Each of a quadcopter's four arms holds one motor out from the body. Distances run along the arm from the craft's centre.

- Root: clamped between two flat plates, with M2 screws at 3.5 and 12.5 mm. The neighbouring arms lie at 90° on both sides and also start at the centre.
- Motor: axis at 71 mm, on the upper face, with four M2 threads on a 9 mm circle at 45° to the arm. M2 x 5 screws come from below; the threads are 2.6 mm deep, and the screws mustn't pass them.
- The motor's shaft, with a 3 mm clip on it, reaches 1.2 mm below its sole.
- Thrust: 1.9 N upward, with less than 0.5 mm of bending. Crashes load it much harder.
- Sideways play at the motor: under 0.5 mm either way.
- A wiring strip 5.8 mm wide lies on top from 22 to 55 mm.
- As light as possible; 40,000 a year.

Stiffness picks the material. A 6 x 2.5 mm bar in phenolic laminate would bend about 2.2 mm under 1.9 N. In 7075-T6 it bends about 0.3 mm, even after a flute 3.6 mm wide and 1.5 mm deep has taken 0.5 g from its underside. The top stays flat for the wiring strip. Stress at the flute's inner end is 82 N mm / 3.06 mm³ = 27 MPa, and the arm yields near 34 N at the motor.

It is routed from sheet, underside up, so outline, holes and flute come from one side; then it is tumbled and anodised.

At 2.5 mm thick, the motor screws engage 2.5 of their 2.6 mm. Root holes of 2.05 mm don't keep the play at the motor under 0.5 mm by themselves. An M2 screw measures 1.89 to 1.98 mm over its thread, and the motor can move 7 times the clearance: 0.5 to 1.15 mm either way. No hole size cures this, as the screws alone vary by 0.09 mm. So the arms must be set in a jig, with 4.1 mm pins in their 4.2 mm holes, while the root screws are tightened to 0.12 N m, about 300 N each. With friction of 0.15 on both faces each screw then holds 90 N, which is 12 N sideways at the motor. A crash can still turn the arm by the full play, and then it must be set again. The root is pointed at 90°, so four arms meet with 0.07 mm between faces. The tip widens to 13.6 mm round the motor screws, has a 4.2 mm hole for clip and shaft, and is forked at the end where nothing needs support.

CAD program (build123d, mm):

```python
"""Arm. Lies along +x from the centre of the craft. Two screws hold it at the angle set by a jig; the pointed roots meet in the middle."""

import math
from build123d import *

WHEELBASE = 142
REACH = WHEELBASE / 2
ARM_ANGLES = (45, 135, -45, -135)  # rotor 1 rear right, 2 front right, 3 rear left, 4 front left
M2_CLEAR = 2.2
ARM_T = 2.5
ARM_W, TIP_W = 6, 13.6
FLARE_FROM, FLARE_TO, FORK_ROOT = 64.5, 69, 76
ROOT_GAP = 0.05  # from the craft's centre to the root's point before rounding; leaves 0.07 between faces
ARM_SCREWS, ARM_HOLE = (3.5, 12.5), 2.05  # from the centre, along each arm; a jig sets the angle
FLUTE, FLUTE_W, FLUTE_DEPTH = (26, 63), 3.6, 1.5  # lightens the metal arm from below
FOOT_PCD = 9
CLIP_RELIEF_D = 4.2


def polar(r, angle, across=0):
    """The point r along a direction and `across` to its left."""
    c, s = math.cos(math.radians(angle)), math.sin(math.radians(angle))
    return r * c - across * s, r * s + across * c


def outline(corners):
    """A face through corners (x, y, radius), each rounded to its radius."""
    with BuildSketch() as sketch:
        with BuildLine():
            Polyline(*[c[:2] for c in corners], close=True)
        make_face()
        for x, y, radius in corners:
            if radius:
                fillet(sketch.vertices().sort_by_distance((x, y, 0))[0], radius)
    face = sketch.face()
    return face if face.normal_at().Z > 0 else -face


def symmetric(half):
    """A face from the corners on its +y side."""
    return outline(half + [(x, -y, r) for x, y, r in reversed(half) if y])


def slots(rows, width):
    """Slots along x from rows of (start, end, y)."""
    return [Pos((a + b) / 2, y) * SlotOverall(b - a, width, mode=Mode.PRIVATE) for a, b, y in rows]


FOOT_HOLES = [polar(FOOT_PCD / 2, a) for a in ARM_ANGLES]

half = TIP_W / 2
with BuildPart() as part:
    with BuildSketch():
        add(symmetric([(ROOT_GAP, 0, 0.5), (ROOT_GAP + ARM_W / 2, ARM_W / 2, 1), (FLARE_FROM, ARM_W / 2, 3), (FLARE_TO, half, 3),
                       (FORK_ROOT + half, half, 1.1), (FORK_ROOT, 0, 1.1)]))
        with Locations(*[(r, 0) for r in ARM_SCREWS]):
            Circle(ARM_HOLE / 2, mode=Mode.SUBTRACT)
        with Locations(*[(REACH + x, y) for x, y in FOOT_HOLES]):
            Circle(M2_CLEAR / 2, mode=Mode.SUBTRACT)
        with Locations((REACH, 0)):
            Circle(CLIP_RELIEF_D / 2, mode=Mode.SUBTRACT)
    extrude(amount=ARM_T)
    with BuildSketch():
        add(slots([(*FLUTE, 0)], FLUTE_W))
    extrude(amount=FLUTE_DEPTH, mode=Mode.SUBTRACT)

result = part.part
```
